Where the power lead leaves a servo motor, a plastic block sits on the flat top of the frame, and the joint and the lead must both be tight to IP55 in oily air. Datum: middle of the block's front edge on the frame, x across, y rearwards, z up. The block covers 20 × 33.2 mm with 1.5 mm walls, and stops 0.8 mm above the frame on 4 mm feet round its screws at (±6.2, 14.7). The 7 mm lead runs along y at z 5. Between the front wall and a rib, from y 1.5 to 5.5, is a chamber 17 mm wide and 10 high, its roof bevelled at 31 degrees beyond a middle flat of about 9 mm. Wires need the space behind, and a frame window lies at y 27.2 to 31.6, x ±7.6. Production is 60,000 motors a year.

Two leaks can be closed with one piece: a flat seal with the lead's bush standing on it. That avoids a joint between two rubbers just under the lead. Nitrile rubber stands oil, and transfer moulding forms the bush, with a side pin for the lead's hole.

The flat part is 1 mm thick and is pressed to 0.8, a fifth, until the block's feet stop it. It follows the rim 1.5 mm wide and opens behind y 5.5, clear of the window. Pads round both screws, with 4.1 mm holes for the feet, keep water that runs down the screw holes out of the block. They can't seal the threads, which go right through the frame's wall; the thread lock on the screws does that, so it must not be left out.

The bush is 4 mm long and fills the chamber between wall and rib. It is moulded 0.5 mm larger than the chamber at the sides and roof, so closing the block presses it onto the lead. Its hole is 7 mm, the lead's own size; the squeeze comes from outside, and the lead slides in easily.

The part in build123d (millimetres):

```python
"""Outlet gasket. A flat seal that also rings both screws, with the power lead's bush on it; drawn unsqueezed."""

import math
from build123d import *

DRAFT = 1.5  # outer walls of castings and covers
GASKET_T = 1
POWER_LEAD_D = 7
POWER_LEAD_H = 5
BLOCK_W = 20
BLOCK_H = 11.5
BLOCK_FLAT = 10
BLOCK_BEVEL = 31
BLOCK_L = 33.2
BLOCK_WALL = 1.5
BLOCK_R = 1
BLOCK_SCREW = (6.2, 14.7)
BLOCK_COLUMN_D = 6.4
BLOCK_FOOT_D = 4
GRIP_L = 4
GRIP_SQUEEZE = 0.5
BLOCK_HOLES = [(side * BLOCK_SCREW[0], BLOCK_SCREW[1]) for side in (-1, 1)]


def outline(corners, plane=Plane.XY):
    """A face through corners (x, y) or (x, y, radius)."""
    turning = sum(a[0] * b[1] - a[1] * b[0] for a, b in zip(corners, corners[1:] + corners[:1]))
    with BuildSketch(plane) as face:
        with BuildLine():
            Polyline([c[:2] for c in (corners if turning > 0 else corners[::-1])], close=True)
        make_face()
        for x, y, radius in (c for c in corners if len(c) > 2):
            fillet(face.vertices().sort_by_distance((x, y, 0))[0], radius)
    return face.sketch


def level(z):
    return Plane.XY.offset(z)


def downward(z):
    return Plane((0, 0, z), x_dir=(1, 0, 0), z_dir=(0, 0, -1))


def box_corners(x0, x1, y0, y1, *radius):
    return [(x0, y0, *radius), (x1, y0, *radius), (x1, y1, *radius), (x0, y1, *radius)]


def drafted(corners, z, height, angle=DRAFT):
    """An extrusion that narrows away from z; it hangs below z if height is negative."""
    with BuildPart() as prism:
        extrude(outline(corners, level(z)), height, dir=(0, 0, 1))
        draft(prism.faces().filter_by(Plane.XY, reverse=True), level(z) if height > 0 else downward(z), angle)
    return prism.part


def outlet_body(inset, base):
    """The outlet block's outer shape, shrunk by inset. x runs across, y to the rear, z up from the frame."""
    slope = math.radians(BLOCK_BEVEL)
    top, flat = BLOCK_H - inset, BLOCK_FLAT / 2 - inset * math.tan(slope / 2)
    eaves = top - (BLOCK_W - flat) * math.tan(slope)
    with BuildPart() as block:
        add(drafted(box_corners(inset - BLOCK_W / 2, BLOCK_W / 2 - inset, inset, BLOCK_L - inset, BLOCK_R), base, BLOCK_H))
        roof = outline([(-BLOCK_W, -1), (BLOCK_W, -1), (BLOCK_W, eaves), (flat, top), (-flat, top), (-BLOCK_W, eaves)], Plane.XZ)
        extrude(roof, BLOCK_L, dir=(0, 1, 0), mode=Mode.INTERSECT)
    return block.part


inner, (x, y), r = BLOCK_W / 2 - BLOCK_WALL, BLOCK_SCREW, BLOCK_COLUMN_D / 2
with BuildPart() as gasket:
    add(outlet_body(BLOCK_WALL - GRIP_SQUEEZE, GASKET_T))
    add(drafted(box_corners(-BLOCK_W, BLOCK_W, BLOCK_WALL, BLOCK_WALL + GRIP_L), GASKET_T, BLOCK_H), mode=Mode.INTERSECT)
    with BuildSketch():
        add(outline(box_corners(-BLOCK_W / 2, BLOCK_W / 2, 0, BLOCK_L, BLOCK_R)))
        add(outline(box_corners(-inner, inner, BLOCK_WALL + GRIP_L, BLOCK_L - BLOCK_WALL, BLOCK_R)), mode=Mode.SUBTRACT)
        for side in (1, -1):
            add(outline([(side * (x - r), y - r, r - 0.1), (side * inner, y - r), (side * inner, y + r), (side * (x - r), y + r, r - 0.1)]))
        with Locations(*BLOCK_HOLES):
            Circle(BLOCK_FOOT_D / 2 + 0.05, mode=Mode.SUBTRACT)
    extrude(amount=GASKET_T)
    with BuildSketch(Plane.XZ), Locations((0, POWER_LEAD_H)):
        Circle(POWER_LEAD_D / 2)
    extrude(amount=-BLOCK_L, mode=Mode.SUBTRACT)

result = gasket.part
```
